Gas from a breaker's arc, at up to 85 kA and 690 V, must be cooled before it leaves the chute. Your part does this at the top of each chute, between the steel arc plates and a perforated steel filter. Three poles, 3,000 breakers: 9,000 pieces a year.

Take the centre of the chute's mouth and the plates' top edges as datum. The mouth is 65.4 wide and 77.6 long. At the datum it narrows to 61.3 x 77.3, which leaves a ledge 2 wide along each long side. The plates, 2 thick at a pitch of 4.6 along the length, stand loose in upright grooves and must be kept from rising.

The filter lies 8 above the datum, pressed down by the chute's lid. It has seven rows of slots across the width, 9 apart and centred on the mouth; each row is 5 wide and spans 55. Gas should reach every row, and the part must not conduct.

To cool gas in only 8 mm of height, it has to be split into thin streams along a large surface. I use two layers of cross slots, each 4 mm deep, shifted by half a pitch. Eight slots below and seven above, 6.5 wide and 54 long, stand 9 apart. Where they overlap, slits of about 1.9 mm remain, and most of the gas has to turn round a rib. The open area is about 14 x 1.9 x 54 = 1,400 mm².

The upper slots lie under the filter's seven rows, so no row is blocked.

BMC insulates and chars instead of melting. It is compression-moulded, and the two layers meet at the parting. Each half of the tool forms its own slots, with 1° of draft and no slides.

Outside it is 65 x 77.2, which leaves 0.2 all round in the mouth. Its flat underside rests on the ledge and the plates' top edges. With the lid pressing on the filter, it also keeps the plates down.

The model, in FreeCAD:

```python
"""Chute baffle. Two staggered rows of ribs cool the gas.

The centre of the chute's mouth is at x = 0, y = 168; the plates' top edges are at z = 0.
"""

import math

import FreeCAD as App
import Part
from FreeCAD import Vector


def span(middle, size):
    return (middle - size / 2, middle + size / 2)


def wide(size):
    return span(0, size)


def grown(ends, by):
    return (ends[0] - by, ends[1] + by)


CHUTE_Y = (127, 209)
CHUTE_MOUTH = 65
BAFFLE_T = 8
BAFFLE_VENTS = [sum(CHUTE_Y) / 2 + 9 * k for k in range(-3, 4)]


def oblong(u, v, r, z):
    corners = [
        (u[1] - r, v[1] - r),
        (u[0] + r, v[1] - r),
        (u[0] + r, v[0] + r),
        (u[1] - r, v[0] + r),
    ]
    arcs = [
        Part.makeCircle(r, Vector(cx, cy, z), Vector(0, 0, 1), 90 * i, 90 * (i + 1))
        for i, (cx, cy) in enumerate(corners)
    ]
    edges = []
    for i, arc in enumerate(arcs):
        following = arcs[(i + 1) % 4]
        start = arc.valueAt(arc.LastParameter)
        end = following.valueAt(following.FirstParameter)
        edges += [arc, Part.makeLine(start, end)]
    return Part.Wire(edges)


def prism(u, v, r, ends, draft):
    """Extrudes a rounded oblong in (x, y) along z; draft narrows it toward the second end."""
    inset = abs(ends[1] - ends[0]) * math.tan(math.radians(draft))
    first = oblong(u, v, r, ends[0])
    second = oblong(grown(u, -inset), grown(v, -inset), r - inset, ends[1])
    return Part.makeLoft([first, second], True, True)


y, middle = grown(CHUTE_Y, -2.4), BAFFLE_T / 2
lower, upper = [prism(wide(CHUTE_MOUTH), y, 1, (middle, end), 1) for end in (0, BAFFLE_T)]
baffle = lower.fuse(upper).removeSplitter()

baffle = baffle.cut([prism(wide(54), span(y[0] + 7 + 9 * k, 6.5), 1, (0, middle), 1) for k in range(8)])
baffle = baffle.cut([prism(wide(54), span(v, 6.5), 1, (BAFFLE_T, middle), 1) for v in BAFFLE_VENTS])

result = baffle.removeSplitter()
Part.show(result)
```
